- Sits on the back of a plug-in switch box. It holds the box off the busway duct, and must go under the duct before the jaws reach the bars as the box swings in on top hooks.
- Datums: the box's back face, its handle end, and the middle bar's centre.
- Duct: side face 8 mm behind the back. Plug window from 31 to 131 mm along. Bottom lip ends 76 mm down, cut away below the window.
- Jaws reach 41 mm back. Their openings start 40.5 mm along and end 34 mm down.
- The hooks rest on the duct's top flange, 64.5 mm above the middle bar's centre. The top jaw sits 19.5 mm above that centre.
- Screw heads on the back reach up to 84.5 mm down.
- An earth prong, 49 to 57 mm along, lies 81 mm down and turns up about 58 mm behind the back.
- A clamp at the handle end draws the box in with 0.7 / (0.2 x 0.006) = 583 N.
- 3,000 a year, indoors.

Two jobs, spacing and guiding, come from one piece of 1.5 mm DC01, laser cut, bent and spot welded to the box before painting.

The spacer is a rib 90 mm long that stands 8 mm off the back. I put it 0.75 mm from the handle end, close to the clamp's pull and on solid duct wall beside the plug window. Should it take all 583 N, its edge carries 583 / (90 x 1.5) = 4.3 MPa.

The shelf is 132 mm wide and reaches 57 mm back, 16 mm past the jaws. The swing eats into that lead, as the shelf hangs 143 mm below the hooks' seat and the top jaw only 45 mm. When the shelf's edge comes level with the duct's side it is 57 - 8 = 49 mm short of home, and the top jaw is 49 x 45 / 143 = 15 mm short, its tip already about 41 - 8 - 15 = 18 mm inside the duct. So the shelf is under the duct before the jaws reach the bars only if the bars lie more than 18 mm behind the duct's side. Their depth must be checked on the duct before the saddle is made. The shelf's top lies 78.75 mm down, which leaves 2.75 mm below the duct's lip. A longer shelf would soon run into the earth prong where that turns up.

The shelf's upright plate ends 54.5 mm down, well below the jaw openings, and gives room for welds. The shelf also has one cut-back corner, a small notch and a short turned-down tab.

The model, in OpenSCAD:

```openscad
// Saddle. Its rib bears on the duct's side; its shelf passes under the duct.
// x runs from the box's handle end, y from its back towards the duct, and z up from
// the middle of the shelf's sheet, 79.5 mm below the middle bar's centre.

$fn = 96;

SHEET = 1.5;  // enclosure steel
SHEET_R = 1;  // its inner bend radius
STAND_OFF = 8;

back = SHEET / 2;
eps = 0.01;

// A rectangle from the origin, rounded at the origin's corner.
module corner(a, b, radius) {
    hull() {
        translate([radius, radius]) circle(radius);
        translate([radius, 0]) square([a - radius, b]);
        translate([0, radius]) square([a, b - radius]);
    }
}

// Sheet bent at a right angle: outer faces on the x and y axes, legs a and b long.
module strip(a, b, width) {
    linear_extrude(width)
        difference() {
            corner(a, b, SHEET_R + SHEET);
            translate([SHEET, SHEET]) corner(a, b, SHEET_R);
        }
}

// A rectangle between its edges.
module patch(x0, x1, y0, y1, radius) {
    offset(r = radius) offset(delta = -radius)
        translate([x0, y0]) square([x1 - x0, y1 - y0]);
}

union() {
    // back and shelf
    difference() {
        translate([5, 0, -back]) rotate([90, 0, 90])
            strip(57, 25 + back, 132);
        translate([0, 0, -SHEET]) linear_extrude(2 * SHEET) {
            polygon([[0, 38], [15, 43], [15, 60], [0, 60]]);
            patch(98, 104, 53, 60, 1);
        }
    }

    // rib
    translate([1.5 - back, 0, 22])
        strip(24 - 1.5 + back, STAND_OFF, 90);

    // lip, turned down ahead of the shelf
    translate([15, 59.5 + back, back]) rotate([90, 0, 90]) rotate(180)
        strip(59.5 + back - 50, 8 + back, 12);
}
```
